- Carries a patient's left foot on a motorised trainer, and hangs freely from the pedal axis beside it.
- Datum: the pedal axis and the shell's inner side. Sizes toward the toe, then up.
- Pedal hub: a 44.8 mm spigot at (0, 0), welded in.
- Calf guide: M8 pivot bolt at (-38, -15). An M6 stop screw, 44 from it, must be held to a 30° swing between 55° and 85° below level.
- Instep straps: four M5 screws down through the sole, 50 x 90 apart, centred 65 toward the toe and 69 outward.
- Shoes up to 115 wide; longer feet may overhang the toe. A stiffener takes 4.8 mm inside the inner wall.
- Nothing lower than 90 or farther back than 135, where the base passes.
- Load: 1,000 N in the middle of the sole. 800 a year.

The foot must hang below its pivot to stay steady, so the sole lies 80 mm under the axis. One blank of 3.04 mm S355 is laser-cut and folded into sole, two walls and heel.

- **Inner wall.** It rises 27 mm above the axis and carries the 45 mm hub hole, the 8.3 mm pivot hole and a 6.6 mm curved slot, whose ends stop the calf guide.
- **Outer wall.** It stays low, falling toward the toe, so a helper can lift the foot in from the side.
- **Heel.** It curves up on a 28 mm radius and ends 119 behind the axis, inside the room allowed.

The shell is 133 mm wide, which leaves 122 inside beside the stiffener. The toe is open and cut on a slant, 143 long inside and 109 outside.

The accident load bends the fold between sole and inner wall with 65 N m. Over its 230 mm that is about 184 MPa of the 355 available. Local peaks near the hub are to be tested.

The model, in CadQuery:

```python
"""Left foot shell."""

import math
import cadquery as cq

RIGHT, LEFT = 1, -1
SIDES = (RIGHT, LEFT)
SHEET = 3.04
PLATE = 4.76
BEND_R = 3
CLEAR = {3: 3.4, 4: 4.5, 5: 5.5, 6: 6.6, 8: 9}
STOP_SLOT = 6.6
PIVOT_HOLE = 8.3
SHELL_W = 133
SOLE = -80
HEEL = -119
HEEL_R = 28
FOOT_MIDDLE = (SHELL_W + PLATE) / 2
WALL_CORNER = (-101, -57, 15.5)
INNER_WALL_LINE = ((116, -17, 6), (0, 0, 27), (-104, -32, 8), WALL_CORNER)
OUTER_WALL_LINE = ((96, -61, 6), (-104, -35, 8), WALL_CORNER)
TOE_INNER, TOE_OUTER, WALL_HEEL, HEEL_TOP = 143, 109, HEEL + HEEL_R + 4, -32
HUB_HOLE = 45
STRAP_R = 57
STRAP_SCREWS, STRAP_INSET = 50, 12
TAB_AT = 65
STAY_PIVOT = (-38, -15)
STAY_RANGE = (95, 125)
STAY_TAIL = 44


def polar(r, angle, centre=(0, 0)):
    return (centre[0] + r * math.cos(math.radians(angle)), centre[1] + r * math.sin(math.radians(angle)))


STRAP_BOLTS = [(x * STRAP_SCREWS / 2, z * (STRAP_R - STRAP_INSET)) for z in SIDES for x in SIDES]


def tangents(circles):
    """The straights of a closed line led round circles (x, y, r), turning left."""
    spans = []
    for a, b in zip(circles, [*circles[1:], circles[0]]):
        way = math.degrees(math.atan2(b[1] - a[1], b[0] - a[0]) - math.asin((b[2] - a[2]) / math.dist(a[:2], b[:2])))
        spans.append((polar(a[2], way - 90, a), polar(b[2], way - 90, b)))
    return spans


def outline(circles, z=0):
    """A closed wire of straights and tangent arcs."""
    spans = tangents(circles)
    line = cq.Workplane("XY", origin=(0, 0, z)).moveTo(*spans[0][0])
    for k, (_, end) in enumerate(spans):
        line = line.lineTo(*end)
        onward = spans[(k + 1) % len(spans)][0]
        if math.dist(end, onward) > 1e-6:
            line = line.tangentArcPoint(onward, relative=False)
    return line.close()


def stay_slot(width):
    """Limits the calf stay."""
    swing = (STAY_RANGE[0] + 0.35, sum(STAY_RANGE) / 2, STAY_RANGE[1] - 0.35)
    near = [polar(-(STAY_TAIL - width / 2), a, STAY_PIVOT) for a in swing]
    far = [polar(-(STAY_TAIL + width / 2), a, STAY_PIVOT) for a in swing]
    return (
        cq.Workplane("XY")
        .moveTo(*near[0])
        .threePointArc(near[1], near[2])
        .tangentArcPoint(far[2], relative=False)
        .threePointArc(far[1], far[0])
        .tangentArcPoint(near[0], relative=False)
        .close()
    )


def make_right_foot_shell():
    turn = SHEET + BEND_R
    foot = SOLE + turn
    sole_plane = cq.Workplane("XZ", origin=(0, SOLE, 0))
    shell = sole_plane.polyline([
        (WALL_HEEL, turn), (TOE_INNER, turn), (TOE_INNER, 3 * turn), (TOE_OUTER, SHELL_W - turn),
        (WALL_HEEL, SHELL_W - turn), (WALL_HEEL, SHELL_W - turn - 2), (HEEL + HEEL_R, SHELL_W - turn - 2),
        (HEEL + HEEL_R, turn + 2), (WALL_HEEL, turn + 2),
    ]).close().extrude(-SHEET)

    for toe, top, wall, root, way in (
        (TOE_INNER, INNER_WALL_LINE, 0, turn, -1),
        (TOE_OUTER, OUTER_WALL_LINE, SHELL_W - SHEET, SHELL_W - turn, 1),
    ):
        side = outline([(WALL_HEEL, foot, 0), (toe, foot, 0), *top], wall).extrude(SHEET)
        bend = (
            cq.Workplane("XZ", origin=(WALL_HEEL, foot, wall))
            .rect(toe - WALL_HEEL, SHEET, centered=False)
            .revolve(90, (0, root - wall, 0), (way, root - wall, 0))
        )
        shell = shell.union(side).union(bend)

    heel_root = (HEEL, SOLE + HEEL_R, SHELL_W / 2)
    heel_w = SHELL_W - 2 * turn - 4
    back = (
        cq.Workplane("XY", origin=heel_root)
        .box(SHEET, HEEL_TOP - SOLE - HEEL_R, heel_w, centered=(False, False, True))
        .edges("|X and >Y")
        .fillet(10)
    )
    heel_bend = (
        cq.Workplane("XZ", origin=heel_root)
        .rect(SHEET, heel_w, centered=(False, True))
        .revolve(90, (HEEL_R, 0, 0), (HEEL_R, 1, 0))
    )
    shell = shell.union(back).union(heel_bend)

    hub = cq.Workplane("XY").circle(HUB_HOLE / 2).extrude(SHEET)
    pivot = cq.Workplane("XY").center(*STAY_PIVOT).circle(PIVOT_HOLE / 2).extrude(SHEET)
    shell = shell.cut(hub).cut(pivot).cut(stay_slot(STOP_SLOT).extrude(SHEET))

    bolts = (
        cq.Workplane("XZ", origin=(0, SOLE, 0))
        .pushPoints([(TAB_AT + x, FOOT_MIDDLE + z) for x, z in STRAP_BOLTS])
        .circle(CLEAR[5] / 2)
        .extrude(-SHEET)
    )
    return shell.cut(bolts)


piece = make_right_foot_shell()

result = piece.mirror("XY")
```
